- Closes the ring-shaped gap between a copper pole and an alumina housing, gas-tight, while the two move against each other.
- Datum: the underside of the pole's 63 mm head.
- Pole: a 56 mm neck runs inward from the datum; the joint is brazed under the head.
- Housing: bore 72 mm, 80 mm outside at its end. A 0.4 mm Kovar rim, 73.4 mm inside and 88 mm outside, is already brazed to its end, with its face 0.45 mm inward of the datum.
- The joint to the rim is made last, with a heat-sensitive wafer inside, and well away from the ceramic's brazed end.
- The part must also centre the pole in the housing.
- Movement: 80 K swings, and about 0.1 mm of height error. The 20 kN clamp on the pole must not reach the ceramic.
- Yearly need: 3,000.

Kovar expands nearly like alumina and welds to the rim of the same alloy. The sheet is 0.4 mm, thin enough to flex.

A flat disc would pull on its joints whenever the pole moved, so I press in a fold 2.5 mm deep that bends instead. I estimate 250 MPa in it for an 80 K swing, against a yield of 345 MPa; that is to be tested. The fold's outer wall measures 71.8 mm, so it also serves as the spigot in the 72 mm bore.

The hole is 56.2 mm, an easy fit on the cold neck. Outside the fold the sheet runs flat to 88 mm, level with the rim's edge, so one laser weld round both lips closes the cell 4 mm outside the ceramic's brazed end. A laser-cut blank and a simple press tool suit 3,000 a year. The inside bend radius is 0.8 mm, and hole and outline are cut after forming.

CAD program (CadQuery, mm):

```python
"""Anode flange.

z = 0 is the face brazed to the pole's head, 0.05 mm of braze foil inward of the datum; +Z points into the housing.
"""

import math

import cadquery as cq

NECK_D = 56
PLAY = 0.2  # on the diameter, between pieces that centre each other
SHEET = 0.4
FOLD_START, FOLD_SLANT = 32.4, 0.6  # the expansion fold makes a groove round the pole
FOLD_H, FOLD_R = 2.5, 0.8
LIP_D = 88  # the closing weld stands 4 clear of the ceramic
BORE_D = 72
LID_HOLE_D = NECK_D + PLAY  # the neck grows tight in it at brazing heat
FOLD_END = (BORE_D - PLAY - SHEET) / 2
FOLD = [(FOLD_START, 0), (FOLD_START + FOLD_SLANT, FOLD_H), (FOLD_END, FOLD_H), (FOLD_END, 0)]

# radial distance from the sheet's middle to its faces at each corner of the fold
lean = SHEET / 2 * math.tan(math.atan2(FOLD_H, FOLD_SLANT) / 2)
shifts = [lean, lean, -SHEET / 2, -SHEET / 2]
under = [(r + s, z) for (r, z), s in zip(FOLD, shifts)]
over = [(r - s, z + SHEET) for (r, z), s in zip(FOLD, shifts)]


def bends(*heights):
    """Picks the fold's corner circles at the given heights."""
    return lambda e: (
        FOLD_START - 1 < e.radius() < FOLD_END + 1
        and any(abs(e.Center().z - z) < 1e-3 for z in heights)
    )


across = LIP_D

result = (
    cq.Workplane("XZ")
    .polyline(
        [
            (LID_HOLE_D / 2, 0),
            *under,
            (across / 2, 0),
            (across / 2, SHEET),
            *reversed(over),
            (LID_HOLE_D / 2, SHEET),
        ]
    )
    .close()
    .revolve(360, (0, 0, 0), (0, 1, 0))
    # inside of the bends
    .edges("%CIRCLE")
    .filter(bends(SHEET, FOLD_H))
    .fillet(FOLD_R)
    # outside of the bends
    .edges("%CIRCLE")
    .filter(bends(0, FOLD_H + SHEET))
    .fillet(FOLD_R + SHEET)
)
```
